- Four of these hold a 0.37 kg anode at +7 kV between two earthed brackets, two above and two below.
- Datum for one below: the bracket's inner face, z = 0.
- Bracket: 1.5 mm thick, 5 mm hole. An earthed weld seam lies 2 mm behind it.
- On the bracket: a wave washer that works at 0.7 mm height, then a metal cup with a 0.5 mm floor, 5 mm hole and 11 mm bore.
- Anode strap: outer face at z = 13.25 mm, 1.5 mm thick, 5 mm hole, 8 mm free behind it. A second cup with a 0.5 mm floor lies against it.
- The part locates both cups and both plates sideways.
- Load: up to 50 N along the axis, always compression.
- Ultra-high vacuum, bakes to 400 °C.
- Yearly quantity: 4,800.

Alumina holds 7 kV, gives off almost no gas and bears the bake. It is weak in tension and awkward to thread, so the part is a plain stepped pin, loaded only in compression. It is pressed along its axis and fired.

The body fills what the stack leaves: 13.25 - 0.7 - 2 x 0.5 = 11.55 mm between shoulders. That is about 600 V per mm along the surface. Its 8 mm diameter leaves 1.5 mm to the cup around it, and gives a shoulder of about 24 mm² outside the 5 mm holes. At 50 N that is 2 MPa.

A spigot at each end, 4.6 mm across and 3 mm long, locates the plates with 0.4 mm play for firing tolerance. At the bracket it passes washer, cup and plate, 2.7 mm in all, and shows 0.3 mm, well short of the seam. Both ends are alike, so it can't be fitted wrongly. Chamfers of 0.25 mm keep the edges from chipping.

The model, in build123d:

```python
"""Insulator. Here z = 0 is its lower shoulder, 1.2 mm above the bracket's inner face."""

from build123d import *

EDGE = 0.5
POCKET_H = 187
POCKET_T = 2.5
WAVE_GAP = 0.7
CELL_D = 16
ROWS = 9
SHEET_T = 1.5
ELEMENT_PLAY = 1.5
SEAM_ROOM = 2  # from the bracket to the weld seam behind it
CATHODE_H = POCKET_H - 2 * POCKET_T - ELEMENT_PLAY
ELEMENT_H = CATHODE_H - 2 * SEAM_ROOM
STRAP_H = ROWS * CELL_D + 2 * SHEET_T
SHIELD_T = 0.5
INSULATOR_D = 8
SPIGOT_D = 4.6
SPIGOT_L = 3
INSULATOR_L = (ELEMENT_H - STRAP_H) / 2 - SHEET_T - WAVE_GAP - 2 * SHIELD_T  # a wave washer keeps each one pressed on the anode


def turned(*profile):
    """A solid about z from its corners: (diameter, height) or (diameter, height, radius)."""
    with BuildPart() as part:
        with BuildSketch(Plane.XZ) as section:
            Polygon(*[(d / 2, z) for d, z, *_ in profile], align=None)
            for d, z, r in [corner for corner in profile if len(corner) == 3]:
                fillet(section.vertices().sort_by_distance((d / 2, z))[0], r)
        revolve(axis=Axis.Z)
    return part.part


end = [(0, -SPIGOT_L), (SPIGOT_D - EDGE, -SPIGOT_L), (SPIGOT_D, EDGE / 2 - SPIGOT_L), (SPIGOT_D, 0), (INSULATOR_D - EDGE, 0), (INSULATOR_D, EDGE / 2)]

result = turned(*end, *[(d, INSULATOR_L - z) for d, z in reversed(end)])
```
